A brake's friction disc is pressed against this stationary piece with 55 N, and half of the braking torque, up to 0.23 N·m, ends in it. With its friction face as datum, the disc behind it is 23.2 mm across, and the disc's 17.2 mm boss stands forward through the piece by 3.5 mm and turns with the shaft. Three M2 countersunk screws, 120° apart on a 27 mm circle and entered from the front, hold it against spacers of 3.2 mm diameter. Potted windings begin only 2.3 mm in front of the friction face, and the housing round it has a 32.4 mm bore. The mean friction radius should be at least 10 mm. Dry service; 20,000 a year.

Room in front decides the thickness. With 2.3 mm to the windings, 1.9 mm leaves 0.4 mm, and the screw heads must be flush. Their 90° countersinks open to 4.5 mm and go 1.15 mm deep.

The 18.4 mm bore clears the turning boss by 0.6 mm a side. It also sets the friction ring's inner edge: from 9.2 to 11.6 mm, with a mean radius of 10.4 mm. The ring's area is 157 mm², so 55 N presses with 0.35 MPa.

Screw holes are 2.2 mm, a close fit, so the plate and its spacers stay on their circle. They open on the rear face 0.8 mm outside the disc's rim and so leave the friction track whole. The outside is 32 mm, 0.2 mm a side within the housing.

A stamped ring of DC01 is the cheap form of this. The holes are drilled and countersunk in a jig, and the friction face is ground flat.

CAD program (FreeCAD, mm):

```python
"""Fixed plate."""

from math import cos, radians, sin, tan

import FreeCAD as App
import Part
from FreeCAD import Vector

FIT_M2 = 2.2
BRAKE_PCD, BRAKE_ANGLES = 27, (60, 180, 300)
FIXED_D, FIXED_BORE, FIXED_T = 32, 18.4, 1.9
SUNK_D = 4.5  # countersink for ISO 10642 M2


def polar(r, angle):
    return r * cos(radians(angle)), r * sin(radians(angle))


def on_circle(pcd, angles, z=0):
    """Places on a pitch circle."""
    return [Vector(*polar(pcd / 2, a), z) for a in angles]


plate = Part.makeCylinder(FIXED_D / 2, FIXED_T)
plate = plate.cut(Part.makeCylinder(FIXED_BORE / 2, FIXED_T))

sunk_depth = (SUNK_D - FIT_M2) / 2 / tan(radians(90 / 2))
for p in on_circle(BRAKE_PCD, BRAKE_ANGLES, FIXED_T):
    plate = plate.cut(Part.makeCylinder(FIT_M2 / 2, FIXED_T, p, Vector(0, 0, -1)))
    plate = plate.cut(Part.makeCone(SUNK_D / 2, FIT_M2 / 2, sunk_depth, p, Vector(0, 0, -1)))

result = plate
Part.show(result)
```
